Once a coil lies in its stator slot, something has to shut the slot's mouth, keep the wires out of the air gap and complete the insulation. That is this part's job.

- Mouth: 2.6 mm wide; the slot's shoulders are at radius 40 mm from the motor's axis. The slot is 60 mm long.
- Flanks: those of parallel teeth 5.2 mm wide at 15° pitch, lined with 0.25 mm film that begins at radius 40.3 and stands 2.5 mm out of each end.
- The wires lie outside it and press on it, and it should take little of their room. It is drawn in lengthwise together with them.
- No path may stay open between wire and steel at 220 V.
- Up to 130 °C, varnished in place.
- The line uses 144,000 a year.

A flat strip would close the mouth but leave a seam along each edge, where a wire could reach the tooth. I use a U section instead. Its base lies across the mouth, and its legs run up inside the film to radius 43.3, lapping it by 3 mm on each flank.

The section has 0.5 mm walls, stiff enough to be pushed along the slot with the coil. It is 4.7 mm wide at the base, so it laps each tooth tip by about 1 mm beside the 2.6 mm mouth. The legs open outward with the slot.

PET suits 130 °C and can be drawn as a continuous profile. Each wedge is then only a cut, 65 mm long, and ends level with the film at both ends.

CAD program (build123d, mm):

```python
"""Slot wedge. About the motor's axis, in the slot along +x. It shuts the slot's mouth and laps both legs of the liner."""

import math
from build123d import *

SHEET_T, SHEETS = 0.5, 120
STACK = SHEET_T * SHEETS
SLOTS = 24
SLOT_PITCH = 360 / SLOTS
TOOTH_W = 5.2
SLOT_FROM = 40
SLOT_CENTRE = 50
FILM_T, CUFF = 0.25, 2.5  # the slot liner's film, and how far it stands out of each end
VARNISH = 0.02
WEDGE_T, WEDGE_LAP = 0.5, 3  # a U whose legs lie inside the liner's, over this length
LINER_FROM = SLOT_FROM + 0.3  # it runs up into the corners under the tooth tips


def lean(height, angle):
    return height * math.tan(math.radians(angle))


def outline(corners, plane=Plane.XY):
    """A polygon; a corner with a third number is rounded by it."""
    with BuildSketch() as flat:
        with BuildLine():
            Polyline(*[c[:2] for c in corners], close=True)
        make_face()
        for c in corners:
            if len(c) > 2:
                fillet(flat.vertices().sort_by_distance((*c[:2], 0))[0], c[2])
    return plane * flat.sketch


def slot_half_width(x, inset=0):
    """The teeth have parallel flanks, so a slot widens outward."""
    return lean(x, SLOT_PITCH / 2) - (TOOTH_W / 2 + inset) / math.cos(math.radians(SLOT_PITCH / 2))


LINED = 2 * VARNISH + FILM_T  # from the tooth's flank to what lies inside the liner
WEDGE_FROM, WEDGE_TO = SLOT_FROM + VARNISH, LINER_FROM + WEDGE_LAP


def slot_end(start, end, inset, corner):
    """The part of a slot that lies next to the bore, less inset on its flanks."""
    near, far = slot_half_width(start, inset), slot_half_width(end, inset)
    return outline([(start, -near, corner), (end, -far), (end, far), (start, near, corner)])


with BuildPart() as wedge:
    with BuildSketch(Plane.XY.offset(-CUFF)):
        add(slot_end(WEDGE_FROM, WEDGE_TO, LINED, 2 * WEDGE_T))
        add(slot_end(WEDGE_FROM + WEDGE_T, SLOT_CENTRE, LINED + WEDGE_T, WEDGE_T), mode=Mode.SUBTRACT)
    extrude(amount=STACK + 2 * CUFF)

result = wedge.part
```
